- The left outer wall of a bench instrument's hood, 200 a year. Datum: outer face x 0, cabinet front y 0, bench z 0; mm.
- A 1.2 mm skin covers its front and top edges. The skin's outside is at y 0 and z 570, with a 100 mm radius between. At the rear the skin has a lip down to z 550.
- Up to z 385 the front belongs to a door that swings out past this wall. The door's frame, y 31 to 32.2, ends against the wall's inner face.
- Base: underside z 15, its upturned edge against the inner face; fixings y 70 and 360, z 28.
- Rear panel: front face y 399; fixings x 12, z 70, 300 and 530.
- Two door buffers, 10 x 40, on the outer face at y 44, z 75 and 320. A 30 N push on the open door acts 276 mm from the hinge axis; the door stops 11 degrees short of flat, on the buffers' front edges, 15 mm from it.

The hard load here comes from the door. Pushed back with 30 N, it presses 30 x 276 / 15 = 552 N into the two buffers, or 276 N each. Their pads start 7 mm behind the door frame, so the frame's edge backs the sheet close to the load.

The wall is 1.2 mm DC01, laser cut, with one fold, and powder coated with the welded hood. Its outline lies 1.2 mm inside the skin's outer surface, with a 98.8 mm corner, so the skin covers the cut edge and can be welded to it from inside.

The front is cut back to y 31 up to z 385, flush with the frame's face, which frees the door's edge to swing.

At the rear a 20 mm lip turns inward for the panel, with three holes for pressed-in M4 nuts. It stops at z 548, 2 mm under the skin's own lip. Two 4.5 mm holes pass the screws into the base.

CAD program (CadQuery, mm):

```python
"""Hood side. Its outer face lies at x = -143 here, not at x 0; y and z are the brief's."""

from math import sqrt
import cadquery as cq

T = 1.2  # sheet; the inside radius of a bend is one thickness
LEFT = -143
SILL, LINTEL, TOP, REAR = 15, 385, 570, 399
LIP = 20
HOOD_R = 100
DOOR_T = 17
DOOR_GAP = 14
FRAME_Y = DOOR_T + DOOR_GAP

LEFT_SCREWS = [(SILL + 13, y) for y in (70, 360)]
REAR_SEATS = [(z, LEFT + 12) for z in (70, 300, 530)]


def flange(bottom, top):
    """A square bend and its leg, along the rear edge."""
    x, y = LEFT + 2 * T, REAR - 2 * T  # centre of the bend
    s = sqrt(0.5)
    return (
        cq.Workplane("XY", origin=(0, 0, bottom))
        .moveTo(LEFT, y)
        .threePointArc((x - 2 * T * s, y + 2 * T * s), (x, REAR))
        .lineTo(LEFT + LIP, REAR)
        .lineTo(LEFT + LIP, REAR - T)
        .lineTo(x, REAR - T)
        .threePointArc((x - T * s, y + T * s), (LEFT + T, y))
        .close()
        .extrude(top - bottom)
    )


# The side view, inside the skin and cut back to the door frame's face
side = (
    cq.Workplane("YZ", origin=(LEFT, 0, 0))
    .moveTo(FRAME_Y, SILL)
    .lineTo(REAR - 2 * T, SILL)
    .lineTo(REAR - 2 * T, TOP - T)
    .lineTo(HOOD_R, TOP - T)
    .tangentArcPoint((T, TOP - HOOD_R), relative=False)
    .lineTo(T, LINTEL)
    .lineTo(FRAME_Y, LINTEL)
    .close()
    .extrude(T)
)
side = side.union(flange(40, TOP - LIP - 2))

# Nut holes in the rear flange, screw holes at the sill
side = side.copyWorkplane(cq.Workplane("ZX", origin=(0, REAR, 0))).pushPoints(REAR_SEATS).hole(5.4)
side = side.copyWorkplane(cq.Workplane("ZY", origin=(LEFT, 0, 0))).pushPoints(LEFT_SCREWS).hole(4.5)

result = side
```
